This lever turns a robot's forearm through a link. Datum: drive axis, z = 0 in the lower arm's middle plane. Its reducer, greased through it, has a 245 mm pilot, 290 mm flange at z = 105 and 12 M12 on 268 mm, and reaches to z = 42 within 232 mm diameter. The link's pin seats 400 mm out at z = 53: 40 x 24 mm pressed spigot, 92 mm collar, eight M10 on 68 mm. The link starts at z = 75 and pulls 43 kN at z = 106. From below a support shaft seats at z = 14: 35 mm pilot, four M8 on 74 mm, 27 kN sideways. Within 193 mm of the axis the lower arm reaches z = −3; farther out it rises beside the lever, past z = 60, and their lines close to 37° in work. Buffers at 173 mm radius, z = 13 to 103, meet it at 67° and 253° from its line, the second on the lower arm's side. To zero the axis with the forearm level, an 8 mm gauge pin through the turret enters the lever along z at 171.7 mm radius, 62° from its line. Peak torque: 6,700 N m. Yearly: 150.

The link pulls 53 mm above its seat, so the lever is twisted as well as bent, and the load reverses. I choose ductile iron, sand-cast: tough enough for that, and the deep hub comes almost free.

The lever fills z = 2 to 60, between the arm's foot and the link. Its web is 42 mm thick with a 17 mm rim standing 16 mm above it. Under the pin's seat are 51 mm of iron, enough for the spigot and blind M10 threads. At 44 kN each and 0.15 friction, those eight screws hold over 52 kN against 43.

The hub is a 300 mm cup round the reducer. Its 20 mm floor, at z = 38, clears the reducer's parts by 4 mm and thickens to a 24 mm pad for the support shaft. Two lugs reach 189 mm radius to meet the buffers. A grease port enters through the hub's wall. The reducer's and shaft's seats are finished in line.

The part in CadQuery (millimetres):

```python
"""Crank."""

import math

import cadquery as cq


CRANK, CRANK_ANGLE = 400, 177  # the forearm's tail is the same
DRAFT, POCKET_DRAFT = 1.5, 8
BLEND, SMALL_BLEND = 6, 2.5  # in the inside corners of castings; the small one round low bosses
STOCK = 3  # on cast faces that are machined
LEAD_IN = 0.8
DOWEL_FIT = 0.03
CLAMP_HOLE = 9  # castings are screwed to the machine's table through these
PITCH = {3: 0.5, 4: 0.7, 5: 0.8, 6: 1, 8: 1.25, 10: 1.5, 12: 1.75, 16: 2, 20: 2.5}
CORE_DRILL = {3: 2.5, 4: 3.3, 5: 4.2, 6: 5, 8: 6.8, 10: 8.5, 12: 10.2, 16: 14, 20: 17.5}
PORT, PORT_PITCH, PORT_DEPTH = 10, 1, 10  # DIN 906 plugs, M10x1 taper: the grease goes in at one end of each reducer and out at the other
ZERO_D, ZERO_DEPTH = 8, 12  # each axis is zeroed by a gauge pin in two reamed holes: waist 60 degrees to the right, lower arm upright, forearm level
CASE_BOLTS = (12, 268, 12, 15, 23)  # metric size, bolt circle, number, first angle, thread depth
PIN_D = 35
PIN_SPIGOT = 24
LINK_SPIGOT_D = 40
LINK_BOLTS = (10, 68, 8, 22.5, 23)
LINK_PIN_SEAT = [(LINK_SPIGOT_D - DOWEL_FIT, PIN_SPIGOT + 3)]
LINK_FACE_D = 100
BOSS_R = 47
ELBOW_RANGE = (-20, 120)
OVERRUN = 1
STOP_R = 173
STOP_ANGLES = (265, 309)
STOP_LUG_R = 189
STOP_LUG_W = 30
STOP_LUG_OUT = 103
CRANK_LUGS = (STOP_ANGLES[0] - CRANK_ANGLE + ELBOW_RANGE[0] - OVERRUN, STOP_ANGLES[1] - CRANK_ANGLE + ELBOW_RANGE[1] + OVERRUN)
CRANK_ZERO_AT = (STOP_R - 2, -STOP_LUG_W / 2)  # before the first lug is turned to its angle
HUB_R, HUB_FACE, HUB_FLOOR, HUB_CORE = 150, 105, 38, 238  # of arm and crank, round their reducers
HUB_SEAT = [(245, 22)]
HUB_PORT_Z = 75
HUB_PORT_L = 34
CRANK_PORT = 180
SUPPORT_BOLTS = (8, 74, 4, 45, 13)
SUPPORT_PILOT = [(PIN_D, 12)]
CRANK_OUTLINE = [(0, 0, HUB_R), (262, -150, -135), (CRANK, 0, BOSS_R + 2), (90, -390, 530)]
CRANK_LOW, CRANK_PARTING, CRANK_WEB, CRANK_HIGH, LINK_SEAT = 2, 30, 44, 60, 53  # as deep as the lower arm and the link leave room for, since the link pulls beside it
CRANK_PAD, CRANK_HOLLOW, CRANK_HOLES = 14, (124, 18), [(185, -10), (175, 85), (310, 35)]

ORIGIN, X_AXIS, Y_AXIS, Z_AXIS = (0, 0, 0), (1, 0, 0), (0, 1, 0), (0, 0, 1)


def belt(circles, inset=0):
    """The outline that a belt takes round circles (x, y, r), anticlockwise; a negative r is a hollow curve."""
    circles = [(cq.Vector(x, y, 0), r - inset) for x, y, r in circles]
    normals = [math.atan2((b - a).y, (b - a).x) - math.acos((r - s) / (b - a).Length) for (a, r), (b, s) in zip(circles, circles[1:] + circles[:1])]

    def on(k, angle):
        return circles[k][0] + cq.Vector(math.cos(angle), math.sin(angle), 0) * circles[k][1]

    edges = []
    for k, (_, r) in enumerate(circles):
        turn = (normals[k] - normals[k - 1]) % math.tau - math.tau * (r < 0)
        edges.append(cq.Edge.makeThreePointArc(on(k, normals[k - 1]), on(k, normals[k - 1] + turn / 2), on(k, normals[k])))
        edges.append(cq.Edge.makeLine(on(k, normals[k]), on((k + 1) % len(circles), normals[k])))
    return cq.Face.makeFromWires(cq.Wire.assembleEdges(edges))


def oblong(xs, ys, r):
    return belt([(xs[0] + r, ys[0] + r, r), (xs[1] - r, ys[0] + r, r), (xs[1] - r, ys[1] - r, r), (xs[0] + r, ys[1] - r, r)])


def disc(at, r):
    return cq.Face.makeFromWires(cq.Wire.makeCircle(r, cq.Vector(*at, 0), cq.Vector(0, 0, 1)))


def panels(circles, rim, corner, rounds):
    """The fields inside an outline's rim, between its bosses (at, r), with round corners."""
    spared = [disc(at, r + corner) for at, r in rounds]
    fields = belt(circles, rim + corner).cut(*spared).Faces()
    return [cq.Face.makeFromWires(field.outerWire().offset2D(corner)[0]) for field in fields if field.Area() > 400]


def drafted(face, start, end, edge=0, draft=DRAFT):
    """A face drawn from Z = start to Z = end, narrowing by the draft, with its far edge rounded."""
    height = abs(end - start)
    body = cq.Workplane(obj=cq.Solid.extrudeLinear(face, cq.Vector(0, 0, height + 1), draft))
    body = body.intersect(cq.Workplane().box(1200, 1200, 2 * height))
    if edge:
        body = body.faces(">Z").edges().fillet(edge)
    if end < start:
        body = body.mirror("XY")
    return body.translate((0, 0, start))


def slab(face, low, parting, high, edge=0):
    """A cast body, drafted both ways from its parting."""
    return drafted(face, parting, high, edge).union(drafted(face, parting, low, edge))


def spun(profile):
    """A turned profile of points (diameter, z)."""
    return cq.Workplane("XZ").polyline([(d / 2, z) for d, z in profile]).close().revolve(360, (0, 0, 0), (0, 1, 0))


def seat(steps, faced):
    """What is cut for a stepped bore under z = 0, with its lead-in, and for the face round it."""
    mouth = steps[0][0] + 2 * LEAD_IN
    top = [(0, STOCK + 1), (faced, STOCK + 1), (faced, 0), (mouth, 0)]
    walls = [point for (d, depth), above in zip(steps, [LEAD_IN, *(depth for _, depth in steps)]) for point in ((d, -above), (d, -depth))]
    return spun([*top, *walls, (0, -steps[-1][1])])


def drill_depth(size, depth):
    return depth + 3 * PITCH[size]


def drilled(d, depth):
    return spun([(0, 0), (d, 0), (d, -depth), (0, -depth - 0.3 * d)])


def tap_hole(size, depth):
    core, bottom = CORE_DRILL[size], drill_depth(size, depth)
    return spun([(0, 0), (size, 0), (size, -depth), (core, -depth), (core, -bottom), (0, -bottom - 0.3 * core)])


def grease_port(depth):
    return spun([(0, 0), (PORT, 0), (PORT, -PORT_DEPTH), (PORT - PORT_PITCH, -PORT_DEPTH), (PORT - PORT_PITCH, -depth), (0, -depth)])


def tap_circle(bolts):
    size, circle, count, start, depth = bolts
    hole = tap_hole(size, depth).val()
    return cq.Workplane().polarArray(circle / 2, start, 360, count).eachpoint(lambda at: hole.moved(at))


def stop_lugs(angles, low, parting, high):
    """The two lugs of a hub; the face that meets the buffer lies at each angle."""
    return [slab(oblong((HUB_R - 16, STOP_LUG_R), ys, 4), low, parting, high, 3).rotate(ORIGIN, Z_AXIS, angle) for angle, ys in zip(angles, [(-STOP_LUG_W, 0), (0, STOP_LUG_W)])]


def at_hub_foot(edge):
    """Whether an edge lies where the hub rises from the crank's upper side."""
    return all(CRANK_HIGH - 3 < v.Z < CRANK_HIGH + 1 and math.hypot(v.X, v.Y) < HUB_R - 1.5 for v in edge.Vertices())


def crank_casting():
    crank = slab(belt(CRANK_OUTLINE), CRANK_LOW, CRANK_PARTING, CRANK_HIGH, 5)
    for field in panels(CRANK_OUTLINE, 17, 8, [((0, 0), HUB_R + 8), ((CRANK, 0), BOSS_R + 4)]):
        crank = crank.cut(drafted(field, CRANK_HIGH + 1, CRANK_WEB, 4, POCKET_DRAFT))

    # hub
    crank = crank.union(drafted(disc((0, 0), HUB_R - 1), CRANK_PARTING + 1, HUB_FACE + STOCK, 2))
    crank = crank.edges().filter(at_hub_foot).fillet(BLEND)

    # hollow under the hub, with the pad for the support
    crank = crank.cut(drafted(disc((0, 0), CRANK_HOLLOW[0]), CRANK_LOW - 1, CRANK_HOLLOW[1], 6, POCKET_DRAFT))
    crank = crank.union(drafted(disc((0, 0), 52), CRANK_PARTING, CRANK_PAD - STOCK, 2))
    pad_foot = cq.selectors.BoxSelector((-60, -60, CRANK_HOLLOW[1] - 0.1), (60, 60, CRANK_HOLLOW[1] + 0.1), boundingbox=True)
    crank = crank.edges(pad_foot).fillet(SMALL_BLEND)

    crank = crank.cut(drafted(disc((CRANK, 0), LINK_FACE_D / 2 + 3), CRANK_HIGH + 1, LINK_SEAT + STOCK, 2, POCKET_DRAFT))
    for lug in stop_lugs(CRANK_LUGS, CRANK_LOW + 8, CRANK_PARTING, STOP_LUG_OUT):
        crank = crank.union(lug)
    return crank.cut(drafted(disc((0, 0), HUB_CORE / 2), HUB_FACE + 4, HUB_FLOOR, 6))


crank = crank_casting()

# seat of the reducer
for tool in (seat(HUB_SEAT, 2 * HUB_R + 2), tap_circle(CASE_BOLTS)):
    crank = crank.cut(tool.translate((0, 0, HUB_FACE)))

# seat of the link's pin
for tool in (seat(LINK_PIN_SEAT, LINK_FACE_D), tap_circle(LINK_BOLTS)):
    crank = crank.cut(tool.translate((CRANK, 0, LINK_SEAT)))

# seat of the support, from below
for tool in (seat(SUPPORT_PILOT, 110), tap_circle(SUPPORT_BOLTS)):
    crank = crank.cut(tool.rotate(ORIGIN, X_AXIS, 180).translate((0, 0, CRANK_PAD)))

# grease port, radially into the hub
crank = crank.cut(
    grease_port(HUB_PORT_L)
    .translate((0, 0, HUB_R - 0.8))
    .rotate(ORIGIN, Y_AXIS, 90)
    .rotate(ORIGIN, Z_AXIS, CRANK_PORT)
    .translate((0, 0, HUB_PORT_Z))
)

# hole for the gauge pin, in the first lug
crank = crank.cut(drilled(ZERO_D, ZERO_DEPTH).translate((*CRANK_ZERO_AT, STOP_LUG_OUT)).rotate(ORIGIN, Z_AXIS, CRANK_LUGS[0]))

crank = crank.cut(cq.Workplane().pushPoints(CRANK_HOLES).circle(CLAMP_HOLE / 2).extrude(300, both=True))

result = crank
```
